- Front half of a low warehouse robot's cover. Datum: floor level under the spin axis, x right, y forward, z up.
- It stands over a skirt whose top is at z 74: 810 mm wide, bowed to y 580, corners cut at 40 degrees. The rear half meets it at y 0.
- Over this cover, the lowered deck's underside comes down to z 233; the cover must slide off forward beneath it.
- Lifting parts rise through the top within a 540 mm circle.
- Wheel guards at the sides: radius 131 about y 0, z 100, flat at z 214.
- Supports: M4 side tabs at y 158 and 315, z 86, leaning 3 degrees inward; M5 points at x ±210, y 445, z 213. The side screws tighten on 6 mm steel sleeves, 4.2 mm long, and the skin slides under their 12 mm washers.
- A scanner at y 528 looks out at z 132 and needs 160 degrees.
- A stop-button pocket with a 116 x 42 mm mouth sits behind the right corner, at z 168. Two 22 mm buttons are at x ±58, z 176.
- 0 to 45 °C, knocks; 600 a year, with tooling to be shared with the rear half.

A large, shallow cover at 600 a year doesn't earn an injection mould, so I vacuum form it in ABS with a 4 mm skin, then rout and paint it. The sheet starts at 8 mm, as forming thins it: over top and walls, 0.44 m² stretches to at least 0.70 m², and 4 mm × 0.70 / 0.44 is 6.4 mm. The walls lean 3 degrees to release, and match the tabs. The openings for scanner and buttons are routed, so the same form can serve the rear.

The top is at z 222, 11 mm under the lowered deck. Its 570 mm opening clears the lifting parts by 15 mm. Dimples 5 mm deep sink the top screws and bring the skin down on to its supports.

The scanner's slot is 536 x 40 mm and wraps round the bow, which opens about 175 degrees.

ABS grows: between side and top screws, 287 mm × 80 × 10⁻⁶ × 45 K is 1.0 mm. The side holes are therefore 7.5 mm, round 6 mm sleeves, and the top ones 7 mm, round M5 screws: 0.75 and 1.0 mm of room each way.

CAD program (CadQuery, mm):

```python
"""Front shell."""

import math
import cadquery as cq

SIDES = (1, -1)


def sin(a):
    return math.sin(math.radians(a))


def cos(a):
    return math.cos(math.radians(a))


def tan(a):
    return math.tan(math.radians(a))


def heading(a):
    """In plan, a degrees from straight ahead toward the right."""
    return cq.Vector(sin(a), cos(a), 0)


BODY_X, NOSE_Y, NOSE_R, NOSE_A, NOSE_LAND = 405, 580, 925, 17, 8
CORNER_R, FACET_A = 24, 40
NOSE_C = cq.Vector(0, NOSE_Y - NOSE_R, 0)
CORNER_C = NOSE_C + heading(NOSE_A) * (NOSE_R - CORNER_R) + heading(NOSE_A + 90) * NOSE_LAND
FACET_L = (BODY_X - CORNER_R - CORNER_C.x) / cos(FACET_A)
SIDE_C = CORNER_C + heading(FACET_A + 90) * FACET_L
FACET_MID = (SIDE_C + CORNER_C) * 0.5 + heading(FACET_A) * CORNER_R
SHELL_Z, SHELL_TOP, SHELL_T, SHELL_DRAFT, SHELL_EDGE, SEAM = 75, 222, 4, 3, 13, 8
PANEL_Y, WELL_D = 576, 570  # flat middle panel; opening for the lift
BEVEL, BEVEL_X, BEVEL_END, CREASE_RS = 18, 94, 45, (3, 2)  # shoulder along the bows and corners; where it ends beside the middle panel, and at what lean
DIMPLE_X, DIMPLE_Y, DIMPLE_D, DIMPLE_FLOOR, DIMPLE_H = 210, 445, 36, 18, 5
SHELL_SCREW_YS, SHELL_SCREW_Z = (158, 315), 86
SHELL_SIDE_HOLE, SHELL_TOP_HOLE = 7.5, 7  # room for the plastic to grow
PORT_Z = 122
POCKET = (116, 42)
STOP_ZS = (106, 168)  # rear, front
INSERT_GAP = 0.5
INSERT_R = 4
POWER_HOLE = 22.4
SCAN_Z, SCAN_W, SCAN_H = 132, 536, 40  # scanner slot
SERVICE_X, SERVICE_Z = 58, 176  # reset and brake release buttons over the slot
ARCH_R = 131
ARCH_TOP = 214
ARCH_GAP = 1
WHEEL_D = 200
AXLE_Z = WHEEL_D / 2


def plan_points(inset):
    """From the right side to the middle of the nose, with a point halfway round each corner."""
    r = CORNER_R - inset
    return [SIDE_C + heading(90) * r, SIDE_C + heading((90 + FACET_A) / 2) * r, SIDE_C + heading(FACET_A) * r,
            CORNER_C + heading(FACET_A) * r, CORNER_C + heading((FACET_A + NOSE_A) / 2) * r, CORNER_C + heading(NOSE_A) * r,
            NOSE_C + heading(NOSE_A) * (NOSE_R - inset), cq.Vector(0, NOSE_Y - inset, 0)]


def plan(inset, z):
    """The body's outline: straight sides, cut corners, bowed ends."""
    points = plan_points(inset)
    outline = cq.Workplane("XY", origin=(0, 0, z)).moveTo(points[0].x, points[0].y)
    for s in SIDES:
        p = [(s * v.x, s * v.y) for v in points]
        q = [(-s * v.x, s * v.y) for v in points]
        outline = (
            outline.threePointArc(p[1], p[2])
            .lineTo(*p[3])
            .threePointArc(p[4], p[5])
            .lineTo(*p[6])
            .threePointArc(p[7], q[6])
            .lineTo(*q[5])
            .threePointArc(q[4], q[3])
            .lineTo(*q[2])
            .threePointArc(q[1], q[0])
            .lineTo(q[0][0], -q[0][1])
        )
    return outline.close()


def wall(x, y, a, z):
    """On the shell's leaning skin at height z, over the point x, y of its lower edge, which faces a."""
    foot = cq.Vector(x, y, 0) - heading(a) * ((z - SHELL_Z) * tan(SHELL_DRAFT))
    return cq.Plane(
        origin=(foot.x, foot.y, z),
        xDir=(-cos(a), sin(a), 0),
        normal=(sin(a) * cos(SHELL_DRAFT), cos(a) * cos(SHELL_DRAFT), sin(SHELL_DRAFT)),
    )


SHELL_SCREWS = [wall(s * BODY_X, y, s * 90, SHELL_SCREW_Z) for s in SIDES for y in SHELL_SCREW_YS]
DIMPLES = [(s * DIMPLE_X, DIMPLE_Y, SHELL_TOP - DIMPLE_H) for s in SIDES]
PORT = wall(0, PANEL_Y, 0, PORT_Z)
SERVICE = [wall(s * SERVICE_X, PANEL_Y, 0, SERVICE_Z) for s in SIDES]  # reset, brake release
STOP_POCKET = wall(FACET_MID.x, FACET_MID.y, FACET_A, STOP_ZS[1])


def shoulder(inset):
    """What the bevel takes off the right half of the front bow and its corner."""
    z, lean = SHELL_TOP - BEVEL, (cos(BEVEL_END), sin(BEVEL_END) * cos(45), sin(BEVEL_END) * sin(45))
    back = (z - SHELL_Z) * tan(SHELL_DRAFT) + inset * math.sqrt(2)

    def wedge(r):
        return [(r + BEVEL, z - BEVEL), (r + BEVEL, z + 2 * BEVEL), (r - 2 * BEVEL, z + 2 * BEVEL)]

    bow = (
        cq.Workplane("XZ", origin=(0, NOSE_C.y, 0))
        .polyline(wedge(NOSE_R - back))
        .close()
        .revolve(90, (0, 0, 0), (0, 1, 0))
    )
    end = cq.Plane(origin=(BEVEL_X, PANEL_Y - (z - SHELL_Z) * tan(SHELL_DRAFT), z), normal=lean)
    bow = bow.cut(cq.Workplane(end).workplane(offset=-inset).rect(BODY_X, BODY_X).extrude(-BODY_X))
    corner = (
        cq.Workplane(cq.Plane(origin=FACET_MID, xDir=heading(FACET_A), normal=heading(FACET_A + 90)))
        .workplane(offset=-FACET_L)
        .polyline(wedge(-back))
        .close()
        .extrude(2 * FACET_L)
    )
    return bow.union(corner)


def shell_form(inset, below=0):
    """The solid under the shell's skin (inset 0) or under its inner face."""
    form = (
        plan(inset - below * tan(SHELL_DRAFT), SHELL_Z - below)
        .extrude(SHELL_TOP - inset - SHELL_Z + below, taper=SHELL_DRAFT)
        .faces(">Z")
        .edges()
        .fillet(SHELL_EDGE - inset)
    )
    form = form.cut(cq.Workplane(PORT).workplane(offset=-inset).rect(3 * BODY_X, 3 * BODY_X).extrude(50))
    bevel = shoulder(inset)
    form = form.cut(bevel).cut(bevel.mirror("YZ"))
    low, high = SHELL_TOP - 0.65 * BEVEL - inset / 2, SHELL_TOP - 0.3 * BEVEL - inset / 2
    form = (
        form.faces()
        .filter(lambda f: f.geomType() in ("PLANE", "CONE") and low <= f.Center().z <= high)
        .edges()
        .fillet(CREASE_RS[inset > 0])
    )
    spread = inset * math.tan(math.atan2(DIMPLE_H, (DIMPLE_D - DIMPLE_FLOOR) / 2) / 2)
    for x, y, z in DIMPLES:
        form = form.cut(cq.Workplane(obj=cq.Solid.makeCone(
            DIMPLE_FLOOR / 2 + spread, DIMPLE_D / 2 + spread, DIMPLE_H, cq.Vector(x, y, z - inset), cq.Vector(0, 0, 1))))
    return form


def arch(grow=0):
    """Wheel arch, right across the body."""
    length = 2 * (BODY_X + 1)
    return (
        cq.Workplane("YZ", origin=(-length / 2, 0, AXLE_Z))
        .circle(ARCH_R + grow)
        .extrude(length)
        .cut(cq.Workplane("XY", origin=(0, 0, ARCH_TOP + grow)).rect(2 * length, 3 * ARCH_R).extrude(ARCH_R))
        .edges("|X and >Z")
        .fillet(30 + grow)
    )


def window(place, w, h, depth, r=INSERT_R + INSERT_GAP):
    """All windows are routed in one set-up, along y."""
    return cq.Workplane("XZ", origin=place).rect(w, h).extrude(depth).edges("|Y").fillet(r)


def shell_half():
    shell = shell_form(0).cut(shell_form(SHELL_T, 1))
    shell = shell.cut(cq.Workplane("XZ", origin=(0, SEAM / 2, 0)).rect(3 * BODY_X, 3 * BODY_X).extrude(2 * BODY_X))
    shell = shell.cut(cq.Workplane("XY").circle(WELL_D / 2).extrude(2 * SHELL_TOP))
    shell = shell.cut(arch(ARCH_GAP))
    for p in DIMPLES:
        shell = shell.cut(cq.Workplane("XY", origin=p).circle(SHELL_TOP_HOLE / 2).extrude(-2 * SHELL_T))
    for p in SHELL_SCREWS:
        shell = shell.cut(cq.Workplane(p).workplane(offset=1).circle(SHELL_SIDE_HOLE / 2).extrude(-2 * SHELL_T))
    return shell


SCAN_DEPTH = 54

shell = shell_half()
shell = shell.cut(window((0, NOSE_Y, SCAN_Z), SCAN_W, SCAN_H, SCAN_DEPTH, 10))
stop = STOP_POCKET.origin + cq.Vector(0, SCAN_DEPTH, 0)
shell = shell.cut(window(stop.toTuple(), POCKET[0] * cos(FACET_A), POCKET[1], 2 * SCAN_DEPTH))
for p in SERVICE:
    middle = p.origin - p.zDir * (SHELL_T / 2)
    shell = shell.cut(
        cq.Workplane("XZ", origin=(middle.x, middle.y + SHELL_T, middle.z)).circle(POWER_HOLE / 2).extrude(2 * SHELL_T)
    )

result = shell
```
